- Closes a small opening in the side of a robot's turret, through which a fitter guides a cable harness into its gland.
- Datum: centre of the opening, x forward, z up (mm). The opening is about 49 × 33.
- It lies on a milled face with M4 threads at (-42,-32), (36,-26), (24,38) and (-20,35).
- The casting round that face has corners at (-58,-45), (49,-37), (49,27), (29,51), (-19,51) and (-43,23), rounded to radii of 14, 12, 14, 14, 20 and 14 in that order. Its edge is rounded over, so the flat ends 3.6 inside that outline.
- Dust, spatter and splashes, IP54; sealant may be used. People brush past it.
- Taken off perhaps once in some years. 4,000 a year.

A flat face and a rare opening call for a flat lid. I cut it by laser from 3 mm S235: no die to pay for, and stiff enough to press a film of liquid gasket over the 78 mm between the lower screws.

The outline follows the casting's six sides, 4 mm inside them. So the edge ends 0.4 mm within the flat, with no lip to catch a sleeve and no gap under the rim. The corners follow the casting's rounding.

Four 4.5 mm holes take the M4 screws. All of them lie well outside the opening, so the sealant forms an unbroken band round it.

After cutting, the lid is tumbled, because hands meet its edge, and then painted against rust.

CAD program (CadQuery, mm):

```python
"""Nose cover, drawn lying flat: x forward, y up, z outward from the casting's face. The opening's centre is at (-37, 223)."""

import cadquery as cq

M4_CLEAR = 4.5  # ISO 273 medium

NOSE = [(-95, 178, 14), (12, 186, 12), (12, 250, 14), (-8, 274, 14), (-56, 274, 20), (-80, 246, 14)]  # x, y, corner radius
NOSE_INSET = 4
NOSE_SCREWS = [(-79, 191), (-1, 197), (-13, 261), (-57, 258)]
LID_THICK = 3

cover = (
    cq.Workplane("XY")
    .polyline([(x, y) for x, y, r in NOSE])
    .close()
    .offset2D(-NOSE_INSET)
    .extrude(LID_THICK)
)

for x, y, r in NOSE:
    corner = cq.selectors.NearestToPointSelector((x, y, LID_THICK / 2))
    cover = cover.edges("|Z").edges(corner).fillet(r - NOSE_INSET)

result = (
    cover.faces(">Z")
    .workplane(origin=(0, 0, LID_THICK))
    .pushPoints(NOSE_SCREWS)
    .hole(M4_CLEAR)
)
```
